Two blocks carry the ends of a lead screw that drives a therapy machine's carriage; 400 are needed a year. From the screw's axis, the mounting floor, 3 mm thick, is 19 mm below, and the carriage's runners pass 24 mm away on either side. One block holds two ball bearings 10 × 26 × 8 mm, which take about 670 N of thrust either way and 840 N at times, behind a bolted plate; the other holds one that floats along the screw. The screw is 16 mm thick, and a bearing's inner ring measures 15.1 mm outside. A rubber buffer of 14 mm diameter, centred 18.5 mm above the axis, is glued to the face toward the carriage and stops it.

One block should serve both ends, so the seat is 26 H7 and 16.2 mm deep: it takes the bearing pair, or one bearing with room to float. Behind it a 21.5 mm bore leaves a 2.25 mm shoulder under the outer ring and clears the inner ring and screw.

The block is milled from 6061-T6, as 400 plain blocks a year suit a vice and one boring operation. It is 44 mm wide, which leaves 2 mm to each runner, and rises 26 mm above the axis to back the whole buffer. It is 22 mm long.

Thrust acts 19 mm above the floor: 840 N × 19 mm = 16 N m, or about 870 N in the farther of two M5 foot screws. The floating end has it harder if the screw drives the carriage into its buffer, 37.5 mm above the floor: 840 N × 37.5 mm = 31.5 N m, or about 1,730 N in that screw, which an M5 bears several times over. Screws and 4 mm locating pins lie on opposite diagonals, so the pattern is unchanged when the block is turned round. Four M4 threads in the outer face hold the retaining plate.

CAD program (CadQuery, mm):

```python
"""Bearing block.

The origin is on the screw's axis, in the face toward the carriage; y points up, and z along the screw, away from the carriage.
"""

import cadquery as cq

SIDES = (-1, 1)  # signs for paired holes
FLOOR_T = 3
AXIS_Z = 22  # the screw's axis, over the floor's underside
PIN_D = 4
BEARING_D, BEARING_W = 26, 8  # 6000
SEAT_DEPTH = 2 * BEARING_W + 0.2
BLOCK_L, BLOCK_W, BLOCK_TOP, BLOCK_HOLE = 22, 44, 48, 21.5
BLOCK_SCREWS, BLOCK_PINS = ([(a * s * 5, s * 16.5) for s in SIDES] for a in SIDES)  # from the middle of a block's foot
LOCATING_L = 12  # length of the locating spring pins
RETAINER_HOLES = [(s * 17.5, z) for s in SIDES for z in (0, 18)]
PITCHES = {3: 0.5, 4: 0.7, 5: 0.8, 6: 1, 8: 1.25}


def hole(d, depth, top=()):
    """A drilled hole with its pointed end, down from the origin."""
    r = d / 2
    outline = [(0, 0), *(top or [(r, 0)]), (r, -depth), (0, -depth - 0.6 * r)]
    return cq.Workplane("XZ").polyline(outline).close().revolve(360, (0, 0, 0), (0, 1, 0)).val()


def tapped(size, thread):
    """A metric coarse thread of that length, with its core hole."""
    p = PITCHES[size]
    d = round(size - p + 0.01, 1)
    return hole(d, round(thread + 2 * p, 1), [(size / 2, 0), (size / 2, -thread), (d / 2, -thread)])


end = cq.Workplane("XY", origin=(0, 0, BLOCK_L))
foot = cq.Workplane("XZ", origin=(0, FLOOR_T - AXIS_Z, BLOCK_L / 2))

part = (
    cq.Workplane("XY", origin=(0, FLOOR_T - AXIS_Z, 0))
    .box(BLOCK_W, BLOCK_TOP - FLOOR_T, BLOCK_L, centered=(True, False, False))
    .faces(">Z")
    .workplane(origin=(0, 0, 0))
    .cboreHole(BLOCK_HOLE, BEARING_D, SEAT_DEPTH)  # seat for two 6000 bearings, 26 H7
    .faces(">Z")
    .edges("%CIRCLE")
    .chamfer(0.4)
)

result = (
    part.cut(end.pushPoints(RETAINER_HOLES).eachpoint(tapped(4, 8).moved, True))
    .cut(foot.pushPoints([(y, u) for u, y in BLOCK_SCREWS]).eachpoint(tapped(5, 8.5).moved, True))
    .cut(foot.pushPoints([(y, u) for u, y in BLOCK_PINS]).eachpoint(hole(PIN_D, LOCATING_L - FLOOR_T + 1).moved, True))
)
```
